In each shoulder of a two-armed robot a hollow shaft carries two timing-belt wheels, one above the other and alike, which makes 480 wheels a year. The shaft's end, taken as zero, is 100 mm outside and 80 inside, with four M5 threads on a 90 mm circle, and a 70 mm tube with cables stands still in its bore; both belts are HTD 8M, 20 mm wide, with their middles 12 and 39 mm above zero, and each wheel has 72 teeth. The upper belt brings up to 43 N m at 1,300 rpm, of which the shaft takes a part for the shoulder's reducer and the lower belt takes the rest onward; both belts go on from above, and neither may climb off toward the shaft.

Two like wheels that stack need a socket on one side and a spigot on the other. The flanged side has a 100 mm recess, 3 deep, that centres on the shaft; the other side has a spigot 2.8 high that centres the next wheel. The four M5 screws run through both.

- **Material:** 6061-T6 bar, turned, then toothed. It is light on a fast shaft. The solid flange leaves a hob no way out, so the teeth are milled along the axis from the open side, with a 5 mm end mill.
- **Face:** 24 mm for the 20 mm belt, with one 3 mm flange that rises 4 mm. The flange makes the pitch 27 mm, and the upper wheel's flange closes the lower wheel's open side once its belt is on.
- **Grip:** 43 N m against 4 x 6 kN x 0.1 x 45 mm = 108 N m of friction.
- **Windows:** eight holes of 24 mm take out about 260 g and leave a rim of nearly 7 mm under the teeth.

The model, in build123d:

```python
"""Shoulder pulley. Two are stacked, one for each belt; the second one's flange closes the first.

Drawn upside down, with z = 0 in the belt's middle: the flange, on top here, lies toward the shaft.
"""

import math
from collections import namedtuple
from build123d import *

CLEAR = {3: 3.4, 4: 4.5, 5: 5.5, 6: 6.6, 8: 9, 10: 11, 12: 13.5, 16: 17.5, 20: 22}
FIT = 0.05
UP = Rot(0, 0, 0)
ADD = Mode.ADD
CUT = Mode.SUBTRACT


def ring(d, count, start=0, centre=(0, 0)):
    turns = [math.radians(start + 360 * k / count) for k in range(count)]
    return [(centre[0] + d / 2 * math.cos(a), centre[1] + d / 2 * math.sin(a)) for a in turns]


def polar(radius, angle):
    return ring(2 * radius, 1, angle)[0]


def at(points, z, way=UP):
    return [Pos(x, y, z) * way for x, y in points]


Unit = namedtuple("Unit", "moment flange flange_t circle back back_t hub hub_top hub_circle screw count shaft bore ends pulley_screw kg")
SHOULDER = Unit(4900, 284, 32, 258, 230, 30, 214, 76, 190, 10, 12, 100, 80, (-25, 108), 5, 30)
BELT_PITCH = 8
PULLEY_FACE = 24
PULLEY_FLANGE = 3
PULLEY_PILOT = 3
GROOVE_R = 2.65
GROOVE_DEPTH = 3.6
GROOVE_EDGE = 1
FLANGE_RISE = 4
LARGE_TEETH = 72


def disc(d, z0, z1, centres=((0, 0),), mode=ADD):
    with Locations(*at(centres, (z0 + z1) / 2)):
        Cylinder(d / 2, abs(z1 - z0), mode=mode)


def peg(places, d, length, mode=ADD):
    """A cylinder from each place along its -z."""
    with Locations(*places):
        Cylinder(d / 2, length, align=(Align.CENTER, Align.CENTER, Align.MAX), mode=mode)


def hole(places, d, depth):
    peg(places, d, depth, CUT)


def seat(place, d, depth):
    """An H7 bore with a lead-in of 1 x 45 degrees."""
    hole([place], d, depth)
    with Locations(place):
        Cone(d / 2, d / 2 + 1, 1, align=(Align.CENTER, Align.CENTER, Align.MAX), mode=CUT)


def outline(points, radius=0, plane=Plane.XY):
    """A polygon with rounded corners."""
    area = sum(a[0] * b[1] - a[1] * b[0] for a, b in zip(points, points[1:] + points[:1]))
    with BuildSketch(plane) as sketch:
        Polygon(*(points if area > 0 else points[::-1]), align=None)
        if radius:
            fillet(sketch.vertices(), radius)
    return sketch.sketch


def turned(profile, edge=0, mode=ADD):
    """Revolves (radius, z) corners about z; edge chamfers the outside corners."""
    with BuildSketch(Plane.XZ, mode=Mode.PRIVATE) as sketch:
        add(outline(profile))
        if edge:
            face = sketch.face()
            around = lambda v: sum(face.is_inside((v.X + x, v.Y + y, 0)) for x, y in ring(0.1, 4, 45))
            chamfer([v for v in sketch.vertices() if v.X > 0 and around(v) == 1], edge)
    revolve(sketch.sketch, Axis.Z, mode=mode)


def tip_radius(teeth):
    """Over the teeth of an HTD 8M pulley (ISO 13050), 0.686 under the pitch line."""
    return round(teeth * BELT_PITCH / (2 * math.pi) - 0.686, 2)


def shaft_holes(unit):
    return ring((unit.shaft + unit.bore) / 2, 4, 45)


SPIGOT_T = PULLEY_PILOT - 0.2


def groove_centres(teeth):
    """Of the first groove's round bottom, on +x, and of the rounded edge on its +y side."""
    bottom, edge = tip_radius(teeth) - GROOVE_DEPTH + GROOVE_R, tip_radius(teeth) - GROOVE_EDGE
    return Vector(bottom, 0), Vector(polar(edge, math.degrees(math.acos((bottom ** 2 + edge ** 2 - (GROOVE_R + GROOVE_EDGE) ** 2) / (2 * bottom * edge)))))


def grooves(teeth, z0, z1):
    bottom, edge = groove_centres(teeth)
    flank, land = bottom + (edge - bottom).normalized() * GROOVE_R, edge + edge.normalized() * GROOVE_EDGE
    below = lambda spot: Vector(spot.X, -spot.Y)
    with BuildSketch(mode=Mode.PRIVATE) as groove:
        with BuildLine():
            RadiusArc(flank, land, -GROOVE_EDGE)
            Polyline(land, land * 1.1, below(land) * 1.1, below(land))
            RadiusArc(below(land), below(flank), -GROOVE_EDGE)
            ThreePointArc(below(flank), bottom - Vector(GROOVE_R, 0), flank)
        make_face()
    with BuildSketch(Plane.XY.offset(z0), mode=Mode.PRIVATE) as sketch:
        with PolarLocations(0, teeth):
            add(groove.sketch)
    extrude(sketch.sketch, amount=z1 - z0, dir=(0, 0, 1), mode=CUT)


def pulley_blank(teeth, bore, hub=0, spigot=0):
    """z = 0 in the belt's middle; the flange is above it, then perhaps a hub; a spigot is below it."""
    r, low, high = tip_radius(teeth), PULLEY_FACE / 2, PULLEY_FACE / 2 + PULLEY_FLANGE
    above = [(hub / 2, high), (hub / 2, high + 18), (bore / 2, high + 18)] if hub else [(bore / 2, high)]
    below = [(bore / 2, -low - SPIGOT_T), (spigot / 2, -low - SPIGOT_T), (spigot / 2, -low)] if spigot else [(bore / 2, -low)]
    turned([*below, (r, -low), (r, low), (r + FLANGE_RISE, low), (r + FLANGE_RISE, high), *above], 0.5)


toothed = True
teeth = LARGE_TEETH
unit = SHOULDER
toothed = toothed
spigot = SHOULDER.shaft - FIT
windows = (24, 137)

low, top = -PULLEY_FACE / 2, PULLEY_FACE / 2 + PULLEY_FLANGE
with BuildPart() as part:
    pulley_blank(teeth, unit.bore, spigot=spigot)
    seat(Pos(0, 0, top), unit.shaft, PULLEY_PILOT)
    if toothed:
        grooves(teeth, low, -low)
        if windows:
            disc(windows[0], low, top, ring(windows[1], 8, 22.5), CUT)
        hole(at(shaft_holes(unit), top), CLEAR[unit.pulley_screw], 2 * top)

result = part.part
```
